Two snips blades turn against each other on this part, and it sets how hard their edges rub. Measure from the outer face of the front blade, along the pivot.

- The front blade, 0 to 5.8 mm, turns on it in an 8.5 mm bore.
- The rear blade, 5.8 to 11.6 mm, has an M8 thread, countersunk to 9 mm where the blades meet, and must move as one with this part.
- An M8 locknut, 9.2 mm high, is jammed against the rear blade and needs full thread.
- Users adjust it with a 12 mm spanner.
- Side load between the blades: up to 5.9 kN, when stock jams near the throat.
- Outdoor use, wiped with oil.
- Yearly need: 50,000.

The front blade needs a smooth bearing and the rear one a thread, so the bolt is stepped. An 8.4 mm shank, 5.2 mm long, carries the front blade. It ends 0.6 mm short of the rear blade, so turning the bolt draws the head down on the front blade and never bottoms the shank.

A 7.19 mm neck, one pitch long, lets the thread run out inside the countersink. The bolt is 22 mm long under the head, 1.2 mm more than blades and nut together.

The first thread is the weakest place: 5,900 N × 3.85 mm on a 6.47 mm root gives about 850 MPa. Bolt steel 23MnB4 hardened to class 10.9 yields at 940 MPa, a thin margin that needs a test. Cold heading with a trimmed hexagon and a rolled thread suits the shape; blackening holds the oil.

The part in FreeCAD (millimetres):

```python
"""Pivot bolt."""

import math

import FreeCAD as App
import Part
from FreeCAD import Vector

BOLT_AF, BOLT_HEAD = 12, 4  # for a 12 mm spanner
BOLT_SHANK, BOLT_PLAIN, BOLT_THREAD, BOLT_L = 8.4, 5.2, 8, 22  # M8
BOLT_BLANK, BOLT_PITCH = 7.19, 1.25  # the thread runs out over one pitch, in the rear blade's countersink


def tan(degrees):
    return math.tan(math.radians(degrees))


def hexagon(flats, height):
    """A standard hexagon on z = 0, its upper corners chamfered."""
    cone = Part.makeCone(flats / 2 + height / tan(30), flats / 2, height)
    r = flats / 2 / math.cos(math.radians(30))
    points = [Vector(r * math.cos(math.radians(a)), r * math.sin(math.radians(a)), 0) for a in range(0, 360, 60)]
    prism = Part.Face(Part.makePolygon(points + points[:1])).extrude(Vector(0, 0, height))
    return prism.common(cone)


bolt = hexagon(BOLT_AF, BOLT_HEAD)
z = 0
for d, length in ((BOLT_SHANK, BOLT_PLAIN), (BOLT_BLANK, BOLT_PITCH), (BOLT_THREAD, BOLT_L - BOLT_PLAIN - BOLT_PITCH)):
    bolt = bolt.fuse(Part.makeCylinder(d / 2, length, Vector(0, 0, z), Vector(0, 0, -1)))
    z -= length
bolt = bolt.removeSplitter()
bolt = bolt.makeChamfer(0.8, [e for e in bolt.Edges if e.CenterOfMass.z < 0.01 - BOLT_L])

result = bolt
Part.show(result)
```
